Held in a wet gloved hand just behind the skin, this piece joins a disposable needle unit to a pen and comes off for steam at 134 °C. From its front face, the unit's flange, 11.1 mm across, seats at 0; its shallow Tr 8 x 1.5 thread, 7 mm at the root, reaches 5 mm in and a 6.9 mm pilot 9.3 mm, while a 5.8 mm plunger works between 12 and 27 mm. The pen's shoulder meets the grip at 32.8 mm, with an M11 x 0.75 stub standing 5 mm forward from it; the rear end slides into a 15.6 mm bore and also rests in a stand's cradle of the same diameter, the hand presses with up to 10 N, and the shop makes 2,000 a year.

Steam and repeated unscrewing rule out a soft plastic with fine threads, so the grip is turned from aluminium 6061-T6.

The front bore is 7.2 mm, threaded for the needle unit, with a relief behind the thread. It guides the pilot and clears the plunger by 0.7 mm all round. The rear socket is threaded M11 x 0.75 and seats on the shoulder.

Outside, the grip starts at 11.2 mm to meet the unit's flange, narrows to a waist of about 11.3 mm behind a low swelling, and grows to 15.4 mm. That gives the fingers a hold against sliding forward and leaves 0.1 mm all round in the rear bore.

Eight lengthwise flutes stop wet gloves slipping round. A 3 mm ball cutter mills them, so their ends are round and easy to clean. Their floor follows a curve that leaves at least 1.2 mm of wall, thinnest over the thread relief.

The model, in CadQuery:

```python
"""Grip."""

from math import radians, tan
import cadquery as cq

EDGE = -0.2
PLAY = 0.1
GRIP_X = 23.5
SLEEVE_X = 56.3
DEPTH_STEP = 0.25
CLICK = 30
LEAD = DEPTH_STEP * 360 / CLICK
STARTS = 2
TIP_THREAD = 8
TIP_GROOVE = 0.7
GRIP_L, GRIP_D = SLEEVE_X - GRIP_X, 15.4
GRIP_BORE, GRIP_ROOT, GRIP_RELIEF = 7.2, TIP_THREAD + 2 * PLAY, (5.5, 8)  # takes the cartridge's thread
GRIP_THREAD = 11
FINE = 0.75
SOCKET_THREAD_X = GRIP_L - 6.3
SOCKET_X = GRIP_L - 7.8
GRIP_SECTION = [(0, 11.2, 0.3), (2.5, 12.4, 4), (11.5, 10.8, 40), (28, GRIP_D, 12), (GRIP_L, GRIP_D, EDGE),
                (GRIP_L, GRIP_THREAD), (SOCKET_THREAD_X, GRIP_THREAD), (SOCKET_THREAD_X, GRIP_THREAD - FINE), (SOCKET_X, GRIP_THREAD - FINE),
                (SOCKET_X, GRIP_BORE), (0, GRIP_BORE, -0.6)]
FLUTES, FLUTE_BALL, GRIP_TURN = 8, 3, 10
FLUTE_FLOOR = [(6, 5.5), (15, 5.3), (25, 6.4)]  # x and radius
PITCH = LEAD / STARTS
FLANK = 15
GRIP_PHASE = GRIP_TURN / 360 * PITCH - PITCH


def section(corners):
    points = [(x, d / 2) for x, d, *_ in corners]
    shape = cq.Sketch().polygon(points + points[:1])
    for x, d, *size in corners:
        if size:
            corner = shape.reset().vertices(cq.selectors.NearestToPointSelector((x, d / 2, 0)))
            shape = corner.fillet(size[0]) if size[0] > 0 else corner.chamfer(-size[0])
    return shape.reset()


def flute_path():
    return cq.Edge.makeThreePointArc(*[cq.Vector(x, 0, r + FLUTE_BALL / 2) for x, r in FLUTE_FLOOR])


def thread_grooves(crest, root, first, count, lead, tip):
    """Turns of a trapezoidal groove about x, one pitch apart."""
    deep = (root - crest) / 2 * 1.2
    wide = tip / 2 + abs(deep) * tan(radians(FLANK))
    turn = (
        cq.Workplane("XZ")
        .polyline([(root / 2, -tip / 2), (root / 2 - deep, -wide), (root / 2 - deep, wide), (root / 2, tip / 2)])
        .close()
        .sweep(cq.Wire.makeHelix(lead, lead, root / 2), isFrenet=True)
        .rotate((0, 0, 0), (0, 1, 0), 90)
    )
    return [turn.translate((first + k * PITCH, 0, 0)) for k in range(count)]


path = flute_path()
flute = (
    cq.Workplane(cq.Plane(path.positionAt(0), (0, 1, 0), path.tangentAt(0)))
    .circle(FLUTE_BALL / 2)
    .sweep(path)
)
for end in (0, 1):
    outward = path.tangentAt(end) * (2 * end - 1)
    ball = cq.Workplane(cq.Plane(path.positionAt(end), (0, 1, 0), outward)).sphere(FLUTE_BALL / 2, angle1=0, angle2=90)
    flute = flute.union(ball)

part = cq.Workplane("XY").placeSketch(section(GRIP_SECTION)).revolve(360, (0, 0, 0), (1, 0, 0))
part = part.cut(
    cq.Workplane("YZ", origin=(GRIP_RELIEF[0], 0, 0))
    .circle((GRIP_ROOT + PLAY) / 2)
    .extrude(GRIP_RELIEF[1] - GRIP_RELIEF[0])
)
for groove in thread_grooves(GRIP_BORE, GRIP_ROOT, GRIP_PHASE, 5, PITCH, TIP_GROOVE):
    part = part.cut(groove)
for k in range(FLUTES):
    part = part.cut(flute.rotate((0, 0, 0), (1, 0, 0), (k + 0.5) * 360 / FLUTES))

result = part
```
